Five braided cables leave a drum through a slot in its round end cover. They need to be held there, with their shields earthed to the cover, and the opening above them closed.

Measure r from the drum's axis along the slot's middle line, and height from the cover's outer face. The cover is of anodised aluminium, 90 mm across. The slot is 22 mm wide and 3.6 mm deep, from r = 26 to the rim. Between r = 26 and 35.5 it breaks through into the drum. The cables are 4 mm thick and lie side by side at 4.3 mm pitch. Two M3 screw holes lie at r = 34.6, 20 mm either side of the middle line.

A leg turns past 6 mm above the face, and nothing may stand out beyond the cover's rim. Vacuum, -35 to +70 °C. Yearly need: 4.

A straight saddle with a flat underside does all three jobs. The cables stand 0.4 mm out of their slot, so drawing the saddle down on to the cover squeezes the braids, and earths them if the cover is bare where the saddle bears. Bare stainless steel 303 gives the braids metal contact; the resistance from there to the cover is to be tested. The cover's anodising insulates, so a spot 7 mm across round each of the two screw holes must be masked from it before the cover is anodised. The saddle's ends hide both spots.

It runs from r = 25 to 39.5, which roofs the whole opening. Over the cables it is 4.5 mm thick and 30 mm long, to stay stiff between screws 40 mm apart. The ends are thinned to 1.5 mm, so a 3 mm screw head comes level with the middle. Both then pass the turning leg with 1.5 mm to spare.

The overall length is 47 mm. Square corners would reach r = 46, beyond the cover's rim at 45; a 3 mm radius brings them back to 44.9.

The saddle is milled from a block, and the slab that the vise grips is faced off in the second set-up.

CAD program (build123d, mm):

```python
"""Cable clamp. A saddle across the slot, which also closes its window.

The origin is on the drum's axis, level with the cover's outer face. r runs along -X, and height above the face along -Z.
"""

import math
from build123d import *

CLEARANCE = {2: 2.4, 2.5: 2.9, 3: 3.4, 4: 4.5, 6: 6.6}
RING_PCD = 80
RING_N = 12
SLOT_R = 26
SLOT_ANGLE = 180
CABLE_CLAMP_L, CABLE_CLAMP_T, CABLE_CLAMP_CORNER, CABLE_CLAMP_BRIDGE = 47, 1.5, 3, (30, 4.5)
CABLE_CLAMP_SPAN = (SLOT_R - 1, 39.5)  # from the axis; it roofs the slot's window into the drum
HIGH = (Align.CENTER, Align.CENTER, Align.MAX)


def polar(radius, angle, y=0):
    return radius * math.cos(math.radians(angle)), y + radius * math.sin(math.radians(angle))


CLAMP_SCREWS = [polar(RING_PCD / 2, SLOT_ANGLE + side * 360 / RING_N) for side in (-1, 1)]

inner, outer = CABLE_CLAMP_SPAN
with BuildPart() as clamp:
    with BuildSketch():
        with PolarLocations((inner + outer) / 2, 1, SLOT_ANGLE):
            RectangleRounded(outer - inner, CABLE_CLAMP_L, CABLE_CLAMP_CORNER)
        with Locations(*CLAMP_SCREWS):
            Circle(CLEARANCE[3] / 2, mode=Mode.SUBTRACT)
    extrude(amount=-CABLE_CLAMP_T)
    with PolarLocations((inner + outer) / 2, 1, SLOT_ANGLE):
        Box(outer - inner, *CABLE_CLAMP_BRIDGE, align=HIGH)

result = clamp.part
```
